- The fixed axle of a conveyor roller that carries car body skids.
- Datum: the roller's middle.
- Two 6205 bearings (25 mm bore) turn on it, centred 436.5 mm to each side.
- The side frames' inner faces are 460 mm to each side. A cup with a 4 mm floor sits between each shaft end and the frame.
- One M12 × 30 bolt at each end comes from outside, through a 3 mm washer, the 5 mm frame and the cup's floor.
- Worst load: a skid of about 235 kg with 1,000 kg on it, on this roller alone, so 6.1 kN at each bearing.
- The shaft does not turn. It must come out for belt changes.
- 120 a year.

Bearings with a 25 mm bore call for ground 25 mm shafting, which is stocked in long bars. The bar is sawn to length and its ends are drilled and tapped; nothing is turned. The hardened skin resists fretting under the inner rings, and the softer core can still be tapped.

The length is 912 mm, which leaves 4 mm at each end for the cup's floor, so the bolt clamps cup and frame together. That leaves no play, so the bar is cut 0 to 0.5 mm short and never long: the roller then goes in between the frames, and the bolts draw them in.

Each bearing sits 23.5 mm from the frame. The bending stress is 6,100 × 23.5 / 1,534 = 93 MPa, and about 99 where the thread hollows the shaft, which is modest for this steel.

The M12 holes are 30 mm deep. Of the bolt's 30 mm, washer, frame and cup use 12, so 18 mm engage, one and a half diameters.

The part in OpenSCAD (millimetres):

```openscad
// Roller shaft.

$fn = 96;

BED_W = 930;
BED_T = 5;
BED_INSIDE = BED_W / 2 - BED_T;
SHAFT_D = 25;
COLLAR_FLOOR = 4;
SIDES = [-1, 1];

BORE_D = 12;
BORE_DEPTH = 30;
eps = 0.01;

difference() {
    cylinder(d = SHAFT_D, h = 2 * (BED_INSIDE - COLLAR_FLOOR), center = true);

    // Round holes in both ends
    for (s = SIDES)
        rotate([s > 0 ? 0 : 180, 0, 0])
            translate([0, 0, BED_INSIDE - COLLAR_FLOOR - BORE_DEPTH])
                cylinder(d = BORE_D, h = BORE_DEPTH + eps);
}
```
